Four keys of a clarinet are returned by a slim spring that is fixed in a post beside the hinge. Measure from the post's axis, along the hinge.

- The post's neck is about 2.8 mm thick, in nickel silver, and may be cross-drilled to suit. The spring must not turn or slide in it.
- It bears in a notch 1.4 mm wide, in a hook 1.6 mm thick, 15 mm away. At rest the notch's floor lies 0.85 mm to one side of the hole's axis.
- The hook hangs 3 mm from the hinge's axis. Force there at rest: about 3 N.
- Pressing the key moves the hook up to 0.5 mm against the spring, several times a second.
- Repairers pull it out with pliers.
- Sweat reaches it.
- 16,000 a year.

I use hard spring steel wire, blued against rust. Some 13.6 mm of it is free, and 0.8 mm wire, set to sit 0.57 mm back from its free shape, gives 3 × 206,000 × 0.020 × 0.57 / 13.6³ = 2.8 N. With the key pressed the bend is 1.07 mm and the stress about 1,430 MPa. Only hard-drawn wire springs back from that, so it is preset before fitting.

The wire leaves the post straight, then bends 2 degrees on a 10 mm radius. That brings its side to the notch's floor at 15 mm. It is drawn so, as it sits at rest; a wire made to that shape would not press at all. Free, it must be bent to 4.5 degrees, which gives the 0.57 mm. It runs on 1.5 mm past that, so it cannot slip off a 1.6 mm hook.

The tail is hammered to a flat 1.6 mm wide and 0.3 mm thick. The flare starts 0.8 mm behind the post's axis, still inside the neck, and pliers wedge it into the softer metal. The flat lies in the plane of the bend, so it also stops the wire turning.

CAD program (FreeCAD, mm):

```python
"""Short needle spring. The flare of its flat tail wedges in the post's hole, so that the wire neither turns nor slides; the flat lies in the plane of the bend. Drawn as it sits at rest in its hook; free, it is bent to 4.5 degrees."""

from math import cos, radians, sin, tan
import FreeCAD as App
import Part
from FreeCAD import Vector

LIGHT_NEEDLE_D, LIGHT_NEEDLE_REACH = 0.8, 15
NEEDLE_ROOT = 2
NEEDLE_PAST = 1.5
NEEDLE_BEND = 2
NEEDLE_BEND_R = 10
TAIL_AT, TAIL_FLAT = 0.8, 0.5  # a needle's tail is hammered flat, and flares from this far behind the post's axis
TAIL_W, TAIL_T, TAIL_FLARE = 1.96, 0.4, 1.2  # in wire diameters


def needle_tip(reach):
    return Vector((reach - NEEDLE_ROOT) * tan(radians(NEEDLE_BEND)), 0, reach)


d = LIGHT_NEEDLE_D
bend = radians(NEEDLE_BEND)
setback = NEEDLE_BEND_R * tan(bend / 2)  # from the corner to each end of the bend's arc

tail = Vector(0, 0, -TAIL_AT)
bend_start = Vector(0, 0, NEEDLE_ROOT - setback)
bend_middle = bend_start + Vector(NEEDLE_BEND_R * (1 - cos(bend / 2)), 0, NEEDLE_BEND_R * sin(bend / 2))
bend_end = Vector(setback * sin(bend), 0, NEEDLE_ROOT + setback * cos(bend))
path = Part.Wire([
    Part.LineSegment(tail, bend_start).toShape(),
    Part.Arc(bend_start, bend_middle, bend_end).toShape(),
    Part.LineSegment(bend_end, needle_tip(LIGHT_NEEDLE_REACH + NEEDLE_PAST)).toShape(),
])
section = Part.Wire([Part.makeCircle(d / 2, tail)])
wire = path.makePipeShell([section], True, False)

flat_start = Vector(0, 0, -TAIL_AT - TAIL_FLARE * d)
flat_section = Part.Wire([Part.Ellipse(flat_start, TAIL_W * d / 2, TAIL_T * d / 2).toShape()])
flare = Part.makeLoft([section, flat_section], True, False)
flat = Part.Face(flat_section).extrude(Vector(0, 0, -TAIL_FLAT))

result = wire.fuse(flare).fuse(flat).removeSplitter()
Part.show(result)
```
